Needed: 20,000 a year of the live core of a 24 kV bushing, which carries 630 A from a busbar in a gas tank to a cable outside. Resin is cast round it. Distances run from the busbar face.

- Busbar at 0, held by an M12 bolt engaged for 20 mm.
- Cable lug at 281 on a contact 32 mm across, held by an M16 stud engaged for 25 mm.
- An earthed cylinder of 50 mm bore surrounds it from 56 to 181; keep at least 10 mm of resin between them.
- The resin's outside is a cone, 56 mm across at 189.5 and 46 at 279.5; keep 6 mm of resin there.
- 50 N m at either thread must pass into the resin, as must 625 N sideways at 281.
- No gas path along the axis.
- 1.4 kg at most.

Copper ETP carries the current in a small section. A 25 mm rod keeps 378 mm² round the M12 thread, or 1.7 A/mm², and leaves 12.5 mm to the earthed cylinder.

The cable end needs 32 mm. A rod of that size throughout would weigh 1.9 kg, so only the last 40 mm is of that size. It is upset cold from drawn rod, which at this volume saves 13 tonnes of chips a year against turning from 32 mm bar. A 10 mm cone with 10 mm blends joins the two diameters without a sharp edge in the resin. The head leaves 7 mm of resin at the cone's tip.

Both holes are blind: M12 tapped 25 mm deep and M16 35 mm, each drilled 6 mm further to clear the tap. Two grooves, 1 mm deep with rounded lips, key the rod lengthwise. The rod is left plain from 14 to 32 mm for a knurl, which takes 50 N m at 2.8 MPa.

The model, in build123d:

```python
"""Conductor."""

import math
from build123d import *

LENGTH = 281
ROD_D, ROD_CHAMFER = 25, 0.5
HEAD_D, HEAD_LENGTH, HEAD_TAPER, HEAD_BLEND = 32, 40, 10, 10  # upset end, the contact of interface C
NECK_X = LENGTH - HEAD_LENGTH
GROOVE_XS, GROOVE_R, GROOVE_DEPTH, GROOVE_LIP = (38, 47), 3, 1, 2  # key the rod in the resin
BUSBAR_HOLE = (12, 1.75, 25, 10.2, 31, 13)  # M12 for the busbar bolt
CABLE_HOLE = (16, 2, 35, 14, 41, 17)  # M16 of interface C, with 30 of full thread
DRILL_POINT = 140


def point_length(drill):
    return drill / 2 / math.tan(math.radians(DRILL_POINT / 2))


def tapped_hole(mouth, thread, pitch, depth, drill, drill_depth, countersink):
    """The room of a blind tapped hole that starts on the plane mouth and runs against its normal."""
    with BuildPart() as hole:
        with BuildSketch(Plane.XZ):
            Polygon((0, 0), (0, -drill_depth - point_length(drill)), (drill / 2, -drill_depth), (drill / 2, -depth),
                    (thread / 2, -depth), (thread / 2, (thread - countersink) / 2), (countersink / 2, 0), align=None)
        revolve(axis=Axis.Z)
    return mouth * hole.part


with BuildPart() as rod:
    with BuildSketch() as section:
        Polygon((0, 0), (LENGTH, 0), (LENGTH, HEAD_D / 2), (NECK_X, HEAD_D / 2),
                (NECK_X - HEAD_TAPER, ROD_D / 2), (0, ROD_D / 2), align=None)
        fillet(section.vertices().filter_by_position(Axis.X, NECK_X - HEAD_TAPER, NECK_X), HEAD_BLEND)
        with Locations(*[(x, ROD_D / 2 - GROOVE_DEPTH + GROOVE_R) for x in GROOVE_XS]):
            Circle(GROOVE_R, mode=Mode.SUBTRACT)
        fillet(section.vertices().filter_by_position(Axis.X, GROOVE_XS[0] - GROOVE_R, GROOVE_XS[-1] + GROOVE_R), GROOVE_LIP)
    revolve(axis=Axis.X)
    rims = rod.edges().filter_by(GeomType.CIRCLE).sort_by(Axis.X)
    chamfer([rims[0], rims[-1]], ROD_CHAMFER)
    add(tapped_hole(Plane.ZY, *BUSBAR_HOLE), mode=Mode.SUBTRACT)
    add(tapped_hole(Plane.YZ.offset(LENGTH), *CABLE_HOLE), mode=Mode.SUBTRACT)

result = rod.part
```
